A 50 mm pivot pin carries the rear end of a cylinder on a robot's column. Each end of the pin needs a part that keeps it from wandering out. At one end this part also clamps the spacers and the bearing's inner ring against the column.

- One end of the pin lies in a machined column face, 88 mm across, round a 50 mm bore.
- At the other end the part bears on a spacer ring, 50 mm inside and 78 mm outside.
- The pin's ends lie 0.5 mm behind those faces, and each has a central M16 thread.
- The cylinder's 61 kN act across the pin and don't reach this part. It takes the clamping force of its screw.
- The same part must fit both ends, either way round.
- 1,000 a year, in dust and wash-down.

A plain disc does both jobs. It is 84 mm across, so it covers the whole end of the 78 mm spacer and stays inside the column's 88 mm face. Because the pin ends 0.5 mm behind the face, the disc bears on the spacer or the column and clamps them, instead of resting on the pin.

The disc has to bridge the 50 mm bore between the screw's head and its own rim, so I make it 10 mm thick, in C45. The hole of 17.5 mm clears the M16 screw.

The disc doesn't bear the full tightening of that screw, which is grade 12.9 and then pulls with about 139 kN. From the head's edge at 12 mm radius to the bore's at 25 mm, this bends the disc with 139,000 / π x 13 = 575,000 N mm. Its section across the middle has (84 - 17.5) x 10² / 6 = 1,108 mm³, so the stress is about 520 MPa, and normalised C45 yields at some 305 MPa: the disc would dish for good. I therefore limit this screw to 100 N m on the assembly drawing. That gives about 35 kN and 130 MPa, and is enough to hold the spacers and the ring, as the cylinder pulls across the pin. Medium thread locker keeps so lightly tightened a screw from working loose. The program notes both beside the disc's thickness.

It is turned from 90 mm bar and blackened. Both outer rims have the same 1.5 mm chamfer and both mouths of the hole 0.5 mm, so a fitter can't put it on the wrong way round.

CAD program (CadQuery, mm):

```python
"""Pivot cap."""

import cadquery as cq

CAP_D = 84
CAP_T = 10  # its M16 screw gets 100 N m and medium thread locker; the full torque of grade 12.9 would dish the disc

result = (
    cq.Workplane("XY")
    .circle(CAP_D / 2)
    .extrude(CAP_T)
    .edges("%CIRCLE")
    .chamfer(1.5)
    .faces(">Z")
    .workplane()
    .hole(17.5)
    .edges(cq.selectors.RadiusNthSelector(0))
    .chamfer(0.5)
)
```
